- Body of a heat-seal head beside a tape rail. It holds anvil, cylinder and shoe guides in line.
- Datum: head's middle (x), rail's inner face (y, outward), rail's underside (z). The rail is 25 mm wide.
- Rail pins, 6 mm, at x ±29, z 7, stand out 26 mm. The head slides on them, y +1 to -3.5 mm, by an M5 screw at (12, z 8) against a 9 x 20 mm spring. A 5 mm shoulder screw at (-12, z 8) limits it.
- Anvil: underside z 16, back y 31, M4 threads at x ±10.5, z 20.
- Ball bushes 15 x 24 mm, upright, at x ±23, y 41. Lift spring, 10 mm, between them from z 24.
- Cylinder: top z -7, rod y 23, M3 screws on an 18 mm square, 75 N.
- Stop wedge, 4 mm thick: underside z 30, inner face y 51, M4 screw at (11, z 36.5).
- Air restrictor, on the front head only: lies on the end at x -35, M3 screws at y 51, z 17 and 25.
- The shoe's carrier descends to z 46.
- 300 a year.

Cylinder and anvil hang on the same block, so the 75 N closes inside the head and doesn't bend the rail. That decides the shape: a body outside the rail, and a 30 mm wide foot that reaches under it, 0.5 mm clear, to carry the cylinder.

I mill it in one piece from 6061. The anvil's step and the seats of the ball bushes are cut in one set-up from above, so the shoe comes down square on the anvil.

Two towers hold the 24 mm bushes. They end at z 44, 2 mm below the lowered carrier. The gap between them takes the lift spring, in an 11 mm pocket, and the ledge outside them at z 30 carries the stop wedge.

One rail pin runs in a 6.03 mm hole beside the setting screw and guides the head. The other has 6.10 mm and only keeps it level, since two close holes could jam. The setting spring sits in a 10 mm counterbore that opens toward the rail.

CAD program (build123d, mm):

```python
"""Seal base."""

import math
from build123d import *

UP = (0, 0, 1)
DOWN = (0, 0, -1)
FRONT = (0, -1, 0)
BACK = (0, 1, 0)
RIGHT = (1, 0, 0)
CUT = Mode.SUBTRACT
PIPE = 9.73
CLEARANCE = {3: 3.4, 4: 4.5, 5: 5.5, 6: 6.6, 8: 9, 12: 13}
COUNTERBORE = {3: 6, 4: 8, 5: 10, 6: 11}
PITCH = {3: 0.5, 4: 0.7, 5: 0.8, 6: 1, 8: 1.25, 12: 1.75, PIPE: 0.907}
TAP_DRILL = {3: 2.5, 4: 3.3, 5: 4.2, 6: 5, 8: 6.8, 12: 10.2, PIPE: 8.8}
DRILL_POINT, LEAD_IN = 118, 0.5
RUN_OUT = 3  # pitches of core hole under a blind thread
PRESS = 0.02
RAIL = 25
LEDGE_DEEP = 1
SEAL_SETTING, SETTING_SCREW, SETTING_SPRING_L = (-1, 3.5), (12, 8), 20  # a screw moves each head inward, onto the cover tape's edge
SETTING_STOP = (-12, 8)
SETTING_STOP_L = 20
SEAL_BASE_L, SEAL_BASE_Y, SEAL_BASE_H = 70, (RAIL + SEAL_SETTING[1], 55), 44
SEAL_LEDGE_Z, TOWER_W, TOWER_GAP = 30, 20, 13  # a tower for each ball bush stands on the ledge, with the lift spring between them
SEAL_FOOT_W, SEAL_FOOT_Y, SEAL_FOOT_Z = 30, (8.5, 38), (-7, -0.5)  # reaches under the rail and carries the cylinder
WEDGE_SCREW = (11, 36.5)
CROSS_PINS = [(-29, 7), (29, 7)]
CROSS_PIN = (6, 40)
CROSS_PIN_PLAY = (0.1, 0.03)
SEAL_ANVIL_T = 8
SEAL_ANVIL_SCREWS = (-10.5, 10.5)
SEAL_ANVIL_Z = RAIL - LEDGE_DEEP - SEAL_ANVIL_T / 2
SEAL_STEP_Y, SEAL_STEP_Z, SEAL_ANVIL_SUNK = 31, SEAL_ANVIL_Z - SEAL_ANVIL_T / 2, 6  # the anvil's seat, cut in one set-up with those of the ball bushes; its screws' heads
SEAL_GUIDES = (-23, 23)
SEAL_GUIDE_Y = 41
BALL_BUSH_D, BALL_BUSH_L, GUIDE_PASSAGE, GUIDE_PASSAGE_L, SPRING_POCKET, SEAL_SPRING_Z = 15, 24, 10, 31, 11, 24
SEAL_ROD_Y = 23
PULL_ROD_D = 8
SEAL_CYLINDER_HOLES = [(x, y) for x in (-9, 9) for y in (-9, 9)]
RESTRICTOR_SCREWS = [(51, 17), (51, 25)]


def at(point, way=UP, spin=0):
    """A place whose z points along way; where way is level, its y points up."""
    across = RIGHT if abs(way[2]) > 0.999 else Vector(UP).cross(Vector(way))
    return Location(Plane(point, across, way)) * Rot(0, 0, spin)


def on_face(y, places):
    """Points (x, z) laid on the upright face at y."""
    return [(x, y, z) for x, z in places]


def about(size, middle=0):
    return (middle - size / 2, middle + size / 2)


def block(xs, ys, zs, mode=Mode.ADD):
    """A box between the given faces."""
    with Locations((sum(xs) / 2, sum(ys) / 2, sum(zs) / 2)):
        Box(*(abs(b - a) for a, b in (xs, ys, zs)), mode=mode)


def patch(us, vs, r=0, mode=Mode.ADD):
    """A rectangle in a sketch, between the given edges."""
    with Locations((sum(us) / 2, sum(vs) / 2)):
        w, h = abs(us[1] - us[0]), abs(vs[1] - vs[0])
        RectangleRounded(w, h, r, mode=mode) if r else Rectangle(w, h, mode=mode)


def bar(a, b, width, mode=Mode.ADD):
    """A round-ended bar in a sketch, from centre a to centre b."""
    with Locations(((a[0] + b[0]) / 2, (a[1] + b[1]) / 2)):
        SlotCenterToCenter(math.dist(a, b), width, rotation=math.degrees(math.atan2(b[1] - a[1], b[0] - a[0])), mode=mode)


def bosses(d, points, way, length, mode=Mode.ADD):
    with Locations(*[at(p, way) for p in points]):
        Cylinder(d / 2, length, align=(Align.CENTER, Align.CENTER, Align.MIN), mode=mode)


def holes(d, points, way, depth):
    """Drilled, reamed or, at a thread's major diameter, tapped holes."""
    bosses(d, points, way, depth, CUT)


def cones(d, end_d, points, way, depth):
    with Locations(*[at(p, way) for p in points]):
        Cone(d / 2, end_d / 2, depth, align=(Align.CENTER, Align.CENTER, Align.MIN), mode=CUT)


def drill_point(d):
    return d / 2 / math.tan(math.radians(DRILL_POINT / 2))


def drilled(d, points, way, depth):
    """Blind holes that end in the drill's point."""
    holes(d, points, way, depth)
    cones(d, 0, [Vector(p) + Vector(way) * depth for p in points], way, drill_point(d))


def tapped(m, points, way, depth):
    """Blind threads, with the core hole running on under them."""
    holes(m, points, way, depth)
    drilled(TAP_DRILL[m], points, way, depth + RUN_OUT * PITCH[m])


def seats(d, points, way, depth):
    """Reamed or bored holes with a lead-in."""
    holes(d, points, way, depth)
    cones(d + 2 * LEAD_IN, d, points, way, LEAD_IN)


def counterbored(m, points, way, depth, sunk):
    holes(CLEARANCE[m], points, way, depth)
    holes(COUNTERBORE[m], points, way, sunk)


(wall, back), low = SEAL_BASE_Y, SEAL_FOOT_Z[0]
guides = [(x, SEAL_GUIDE_Y, SEAL_BASE_H) for x in SEAL_GUIDES]
with BuildPart() as base:
    with BuildSketch(Plane.YZ):
        patch(SEAL_BASE_Y, (SEAL_FOOT_Z[1], SEAL_STEP_Z))
        patch((SEAL_STEP_Y, back), (SEAL_FOOT_Z[1], SEAL_LEDGE_Z))
    extrude(amount=SEAL_BASE_L / 2, both=True)
    block(about(SEAL_FOOT_W), SEAL_FOOT_Y, SEAL_FOOT_Z)
    with BuildSketch(Plane.XY.offset(SEAL_LEDGE_Z)):
        bar(*[(x, SEAL_GUIDE_Y) for x in SEAL_GUIDES], TOWER_W)
        patch(about(TOWER_GAP), SEAL_BASE_Y, mode=CUT)
    extrude(amount=SEAL_BASE_H - SEAL_LEDGE_Z)
    tapped(4, on_face(SEAL_GUIDE_Y + TOWER_W / 2, [WEDGE_SCREW]), FRONT, 10)
    seats(BALL_BUSH_D - PRESS, guides, DOWN, BALL_BUSH_L)
    holes(GUIDE_PASSAGE, guides, DOWN, GUIDE_PASSAGE_L)
    holes(SPRING_POCKET, [(0, SEAL_GUIDE_Y, SEAL_SPRING_Z)], UP, SEAL_BASE_H)
    holes(CLEARANCE[PULL_ROD_D], [(0, SEAL_ROD_Y, low)], UP, -low)
    holes(3, [(x, SEAL_ROD_Y + y, low) for x, y in SEAL_CYLINDER_HOLES if y < 0], UP, -low)
    tapped(3, [(x, SEAL_ROD_Y + y, low) for x, y in SEAL_CYLINDER_HOLES if y > 0], UP, 6.5)
    for pin, play in zip(on_face(wall, CROSS_PINS), CROSS_PIN_PLAY):
        seats(CROSS_PIN[0] + play, [pin], BACK, back - wall)
    counterbored(5, on_face(wall, [SETTING_SCREW]), BACK, back - wall, RAIL + SETTING_SPRING_L - wall)  # the setting screw in its spring
    counterbored(5, on_face(back, [SETTING_STOP]), FRONT, back - wall, back - RAIL - SETTING_STOP_L - SEAL_SETTING[0])
    counterbored(4, [(x, back, SEAL_ANVIL_Z) for x in SEAL_ANVIL_SCREWS], FRONT, back - SEAL_STEP_Y, SEAL_ANVIL_SUNK)
    tapped(3, [(-SEAL_BASE_L / 2, y, z) for y, z in RESTRICTOR_SCREWS], RIGHT, 7)

result = base.part
```
